Where a robot's cable sleeve enters the elbow, it has to pass 49 mm clear of a flat rear face, measured to the sleeve's centre. A bought saddle clamp holds the 46 mm sleeve with its centre 23 mm above the saddle's feet; the feet span 72 mm and the strap is 14 mm wide and 1.5 mm thick. Design what stands between saddle and face. The face has two M5 threads, 11 mm deep and 60 mm apart, in line with the saddle's own holes. The sleeve tugs sideways whenever the elbow moves. One goes on each robot, 120 a year.

The height follows from the sleeve: 49 less 23 leaves 26 mm to fill. Two loose spacers would do it, but each would tip on its own when the sleeve tugs, and they are awkward to hold while the screws go in. One solid block is steadier.

I mill it from 6061 and anodise it black. The block is 78 mm long, of which 74 mm is flat between the rounded ends of its top, so the 72 mm saddle rests on it fully. It is 22 mm wide, 8 mm more than the strap, which gives it a broader foot against tugs along the sleeve.

Two 5.5 mm holes run straight through, 60 mm apart. M5 × 35 screws clamp saddle and block together and still reach 7.5 mm into the elbow. The upright corners have a 3 mm radius. The top edges are rounded to 2 mm all the way round. The sleeve lies right across the two long ones, 4 mm out from the strap on each side, and its tugs would chafe it there if they were sharp. The rounding still leaves 18 mm of flat under the 14 mm strap.

The part in build123d (millimetres):

```python
"""Harness block."""

import math
from collections import namedtuple
from build123d import *

CLEAR = {3: 3.4, 4: 4.5, 5: 5.5, 6: 6.6, 8: 9, 10: 11, 12: 13.5, 14: 15.5, 16: 17.5}
COUNTERBORE = {4: 8, 5: 10, 6: 11, 8: 15, 10: 18, 12: 20, 14: 24}
UP = (0, 0, 1)


def plane(at, way):
    """The plane through a point that faces a way."""
    return Plane(at, x_dir=(0, 1, 0) if abs(way[0]) == 1 else (1, 0, 0) if way[0] == 0 else (way[2], 0, -way[0]), z_dir=way)


def place(at, way=UP):
    return plane(at, way).location


def polar(r, angle, centre=(0, 0)):
    return centre[0] + r * math.cos(math.radians(angle)), centre[1] + r * math.sin(math.radians(angle))


def spaced(count, first=None):
    """Evenly spaced angles, half a step off the axes unless the first is given."""
    return [(180 / count if first is None else first) + 360 * k / count for k in range(count)]


def circle(centre, way, d, angles):
    """Points on a pitch circle about an axis."""
    u, v = ((1, 0, 0), (0, 1, 0)) if way[2] else ((1, 0, 0), (0, 0, 1)) if way[1] else ((0, 1, 0), (0, 0, 1))
    return [Vector(centre) + Vector(u) * a + Vector(v) * b for a, b in (polar(d / 2, angle) for angle in angles)]


def corners(w, h, r=0, centre=(0, 0)):
    return [(centre[0] + i * w / 2, centre[1] + j * h / 2, r) for i, j in ((-1, -1), (1, -1), (1, 1), (-1, 1))]


def outline(points):
    """A sketch through corners (x, y) or (x, y, radius); a radius is cut down to what its two sides leave it."""
    if sum(a[0] * b[1] - a[1] * b[0] for a, b in zip(points, points[1:] + points[:1])) < 0:
        points = points[::-1]
    spots = [Vector(*p[:2]) for p in points]
    sides = [b - a for a, b in zip(spots, spots[1:] + spots[:1])]
    turns = [math.radians(sides[k - 1].get_angle(sides[k])) for k in range(len(spots))]
    reach = [p[2] * math.tan(turn / 2) if len(p) > 2 else 0 for p, turn in zip(points, turns)]
    room = [min(1, (edge.length - 0.2) / max(a + b, 1e-9)) for edge, a, b in zip(sides, reach, reach[1:] + reach[:1])]
    with BuildSketch() as sketch:
        with BuildLine():
            ends = []
            for k, spot in enumerate(spots):
                back, on, t = sides[k - 1].normalized(), sides[k].normalized(), max(0, reach[k] * min(room[k - 1], room[k]))
                ends.append((spot - back * t, spot + on * t))
                if t:
                    TangentArc(*ends[k], tangent=back)
            for (_, a), (b, _) in zip(ends, ends[1:] + ends[:1]):
                Line(a, b)
        make_face()
    return sketch.sketch


def prism(on, points, height, draft=0, edge=0, mode=Mode.ADD):
    """Extrudes an outline from a plane, with draft and a rounded far edge; a negative height goes behind the plane."""
    with BuildPart(mode=Mode.PRIVATE) as block:
        extrude(outline(points), abs(height), taper=draft)
        if edge:
            fillet(block.faces().sort_by(Axis.Z)[-1].edges(), edge)
        if height < 0:
            mirror(about=Plane.XY, mode=Mode.REPLACE)
    add(on.location * block.part, mode=mode)


def spin(on, profile, mode=Mode.ADD, arc=360):
    """Revolves a profile (r, z) about the normal of a plane."""
    revolve(on.location * (Plane.XZ * outline(profile)), Axis(on.origin, on.z_dir), arc, mode=mode)


class Holes(namedtuple("Holes", "name way at d depth pitch through sink reamed above lead", defaults=(0, False, None, False, 0, 0))):
    """A row of a hole table. With a pitch the holes are tapped to their depth; sink is a counterbore (d, depth); above is metal over the face; lead is a chamfer."""

    @property
    def drilled(self):
        return self.depth + (0 if self.through else 3 * self.pitch)

    def tools(self):
        sink_d, sink = self.sink or (0, 0)
        steps = [(sink_d, self.above, -sink)] * bool(self.sink) + [(self.d, -sink if self.sink else self.above, -self.depth)]
        steps += [(self.d - self.pitch, -self.depth, -self.drilled)] * (self.drilled > self.depth)
        rim, *wall = [(d / 2, z) for d, top, low in steps for z in (top, low)]
        mouth = [(self.d / 2 + self.lead + self.above, self.above), (self.d / 2, -self.lead)] if self.lead else [rim]
        with BuildPart(mode=Mode.PRIVATE) as tool:
            spin(Plane.XY, [(0, self.above), *mouth, *wall, (0, -self.drilled)])
        return [place(p, self.way) * tool.part for p in self.at]

    def seats(self, lift=0):
        """Where the heads of the screws bear."""
        return [place(Vector(p) + Vector(self.way) * (lift - (self.sink or (0, 0))[1]), self.way) for p in self.at]

    def threads(self):
        ends = [(Vector(p), Vector(p) - Vector(self.way) * self.depth) for p in self.at if self.pitch]
        return [{"male": False, "d": self.d, "pitch": self.pitch, "from": tuple(a), "to": tuple(b)} for a, b in ends]


def clearance(name, way, at, size, depth, sink=0, **more):
    return Holes(name, way, at, CLEAR[size], depth, 0, True, (COUNTERBORE[size], sink) if sink else None, **more)


def machine(*tables):
    """Cuts the faces and seats, then the holes."""
    cuts = [cut for table in tables for cut in table]
    for cut in sorted(cuts, key=lambda cut: isinstance(cut, Holes)):
        add(cut.tools(), mode=Mode.SUBTRACT, clean=False)


SADDLE_PITCH = 60
BLOCK_SIZE = (22, 78, 26)
BLOCK_HOLES = clearance("Screw holes", UP, circle((0, 0, BLOCK_SIZE[2]), UP, SADDLE_PITCH, spaced(2)), 5, BLOCK_SIZE[2])

with BuildPart() as block:
    prism(Plane.XY, corners(*BLOCK_SIZE[:2], 3), BLOCK_SIZE[2], edge=2)  # the sleeve lies across the long top edges
    machine([BLOCK_HOLES])

result = block.part
```
